This shaft carries one drive wheel of an indoor robot and is turned by a belt pulley. 400 are needed a year.

Distances in mm along the shaft, from the inboard face of the arm that holds it:
- Two ball bearings, bore 10, with inner rings from −1.5 to 4.5 and from 33.5 to 39.5.
- Pulley between them, from 5 to 33, bore 10, with a 3 x 3 x 16 key centred at 15.
- Wheel hub from 43 to 68.5, bore 12, with a 4 x 4 x 20 key. The tyre's middle is at 58.

Requirements:
- Torque up to 4.3 N m, both ways.
- 82 N on the tyre in normal running, 300 N in a shock.
- The wheel must come off outward after undoing one screw, with the shaft staying in its bearings.
- The shaft must not wander endways.
- Assembly pushes it in from the wheel's side.

The diameters step up from 10 to 16 and back to 12, so this is a turned part, in C45 for the key seats, and blackened.

The 10 mm journal runs through both bearings and the pulley. A 16 mm collar from 39.5 to 43 fills the gap between outer bearing and wheel, and locates both. At the inboard end a groove for an E-clip starts 0.3 beyond the bearing, which holds the shaft endways.

The wheel's seat ends at 68, half a millimetre inside the hub's face, so a washer under an M5 screw clamps the hub and not the shaft. The thread is 12 deep.

The shock bends the journal most in the outer bearing: 300 N x 21.5 mm = 6.5 N m, over 98 mm³, is 66 MPa. The pulley's key works hardest: 4.3 N m / 5 mm = 860 N, about 55 MPa on its side.

Both key seats face the same way, so they are milled in line.

CAD program (CadQuery, mm):

```python
"""Axle. The journal, k5, runs through both bearings and the pulley; the wheel is screwed against the collar's other side."""

import cadquery as cq

ARM_T = 4
LEAD_CHAMFER = 0.5
ECLIP = {6: (12, 0.7, 0.8), 8: (16, 1, 1.1)}  # DIN 6799, by its groove: across, thickness, the groove's width
KEY = {3: (16, 1.8, 1.4), 4: (20, 2.5, 1.8)}  # DIN 6885 A, by its width: length, depth in the shaft and in the hub
WHEEL_W = 30
TRACK = 440
GEAR_FACE = 162
SHAFT_D = 10
SHAFT_KEY = 3
PULLEY_AT = 5
PULLEY_FACE = 17
PULLEY_FLANGE_T = 1.5
BELT_AT = PULLEY_AT + PULLEY_FLANGE_T + PULLEY_FACE / 2
ARM_INSIDE = 30
ARM_W = ARM_INSIDE + 2 * ARM_T
BEARING_FLANGE_T = 1.5
WHEEL_AT = TRACK / 2 - GEAR_FACE
AXLE_D, AXLE_KEY, AXLE_FROM, AXLE_TO, AXLE_TAP, AXLE_CLIP = 12, 4, -5.5, 68, 12, 8
AXLE_GROOVE_AT = -BEARING_FLANGE_T - 0.3
COLLAR_D, COLLAR_FROM, COLLAR_TO = 16, ARM_W + BEARING_FLANGE_T, WHEEL_AT - WHEEL_W / 2
KEY_AT = (COLLAR_TO + AXLE_TO) / 2


def clip_groove(d, z):
    """The cutter for an E-clip's groove, from z downward."""
    across, _, width = ECLIP[d]
    return ring(across, d, width, z - width)


def keyway(d, w, z):
    """The cutter for a key's seat at +x of a shaft."""
    length, depth, _ = KEY[w]
    return cq.Workplane("YZ", origin=(d / 2 - depth, 0, z)).slot2D(length, w, 90).extrude(w)


def ring(outer, inner, h, z=0):
    return cq.Workplane("XY", origin=(0, 0, z)).circle(outer / 2).circle(inner / 2).extrude(h)


axle = (
    cq.Workplane("XY", origin=(0, 0, AXLE_FROM))
    .circle(SHAFT_D / 2)
    .extrude(COLLAR_FROM - AXLE_FROM)
    .faces(">Z")
    .workplane()
    .circle(COLLAR_D / 2)
    .extrude(COLLAR_TO - COLLAR_FROM)
    .faces(">Z")
    .workplane()
    .circle(AXLE_D / 2)
    .extrude(AXLE_TO - COLLAR_TO)
    .faces("<Z or >Z")
    .edges()
    .chamfer(LEAD_CHAMFER)
    .cut(clip_groove(AXLE_CLIP, AXLE_GROOVE_AT))
    .cut(keyway(SHAFT_D, SHAFT_KEY, BELT_AT))
    .cut(keyway(AXLE_D, AXLE_KEY, KEY_AT))
)
axle = axle.faces(">Z").workplane(origin=(0, 0, AXLE_TO)).hole(5, AXLE_TAP)  # M5
axle = axle.faces(">Z").workplane(origin=(0, 0, AXLE_TO)).hole(4.2, AXLE_TAP + 3)

result = axle
```
